Two code-reading cameras stand on a mast in the hollow centre of a lifting vehicle. They must come out downward as one unit for service. This part carries the mast and closes the floor opening.

Datum: the opening's axis, y forward, z = 0 at the floor plate's underside, 19 mm above the ground.
- Floor plate: 12.7 mm thick, bore 120 H7, recess from below 150.4 mm wide and 5 mm deep. On a radius of 67.5 mm it has four M4 threads at 45° and its fellows, and a 4 mm dowel at 90°.
- Mast foot, standing on z = 12.7: M4 screws at (±11, -41), 4 mm pins at (±11, -51), each 5 mm deep.
- A clear pane, 70 x 3 mm, is bonded in from above; the lower camera needs a view at least 60 mm across.
- Nothing may hang below z = 0.
- Load: under 1 kg, with jolts from floor joints. Dust must stay out.
- 200 a year.

Position matters here, not strength: the cameras' readings depend on where the mast stands. I mill the plate from 6061 and anodise it black, which also keeps stray light down.

It is a stepped disc. A 150 mm flange, 5 mm thick, fills the recess, so the underside is flush. A 119.8 mm pilot rises through the bore to the floor plate's top. The pilot has 0.1 mm a side so that it drops out easily. The dowel fits a 4 H7 hole in the flange and fixes the angle to about 0.1°: within the pilot's play the plate can still swing about it, which moves the mast's foot by up to 0.2 mm either way. So the cameras must be zeroed again whenever the unit has been out.

Four M4 screws are countersunk from below, 2.2 mm deep in the 5 mm flange.

The view is a 64 mm hole. Above it a seat of 70.2 x 3.2 mm takes the pane on a 3 mm ledge, just below the surface. The mast's threads and pin holes lie behind the seat with over 5 mm of metal between. The pin holes are blind and the screws close the threads, so no dust gets in there.

The part in CadQuery (millimetres):

```python
"""Camera plate. Carries the mast, and with its window shuts the lift's hollow off from the floor."""

import cadquery as cq

THICK = 12.7
CLEAR = {3: 3.4, 4: 4.5, 5: 5.5, 6: 6.6, 8: 9.0}  # ISO 273 medium
SINK = 2.24  # head of an ISO 10642 screw, in diameters
LEAD_IN = 0.8  # chamfer of bores and shaft ends
DRILL_POINT = 0.3  # height of a 118 degree point, in diameters
DOWEL_ROOM = 0.5
MAST_SCREWS = [(-11, -41), (11, -41)]
MAST_DOWELS = [(-11, -51), (11, -51)]
CAMERA_HOLE, CAMERA_PILOT, CAMERA_FLANGE, CAMERA_SCREW_R, FLOOR_WINDOW, SMALL_DOWEL = 64, 120, (150, 5), 67.5, (70, 3), (4, 10)  # the mast comes out downward on its plate


def pointed(d, deep):
    """A blind hole that ends in the drill's point."""
    profile = [(0, 0), (d / 2, 0), (d / 2, -deep), (0, -deep - DRILL_POINT * d)]
    return cq.Workplane("XZ").polyline(profile).close().revolve().val()


def doweled(length, d):
    """The reamed blind hole for so much of a dowel."""
    return pointed(d, length + DOWEL_ROOM)


CAMERA_PLATE_DOWEL = [(0, CAMERA_SCREW_R)]
CAMERA_PILOT_FIT, FLOOR_SEAT = CAMERA_PILOT - 0.2, (FLOOR_WINDOW[0] + 0.2, FLOOR_WINDOW[1] + 0.2)

dowel_hole = doweled(SMALL_DOWEL[1] / 2, SMALL_DOWEL[0])

plate = (
    cq.Workplane("XY")
    .circle(CAMERA_FLANGE[0] / 2)
    .extrude(CAMERA_FLANGE[1])
    .faces(">Z")
    .workplane(origin=(0, 0, 0))
    .circle(CAMERA_PILOT_FIT / 2)
    .extrude(THICK - CAMERA_FLANGE[1])
    .faces(">Z")
    .edges()
    .chamfer(LEAD_IN)
)
plate = plate.faces(">Z").workplane(origin=(0, 0, 0)).cboreHole(CAMERA_HOLE, *FLOOR_SEAT)
plate = (
    plate.faces("<Z")
    .workplane(origin=(0, 0, 0))
    .polarArray(CAMERA_SCREW_R, 45, 360, 4)
    .cskHole(CLEAR[4], SINK * 4, 90)
)
plate = (
    plate.faces(">Z")
    .workplane(origin=(0, 0, 0))
    .pushPoints(CAMERA_PLATE_DOWEL)
    .hole(SMALL_DOWEL[0])  # H7
)
plate = plate.faces(">Z").workplane(origin=(0, 0, 0)).pushPoints(MAST_SCREWS).hole(4)
plate = (
    plate.faces(">Z")
    .workplane(origin=(0, 0, 0))
    .pushPoints(MAST_DOWELS)
    .cutEach(lambda loc: dowel_hole.moved(loc), True)
)

result = plate
```
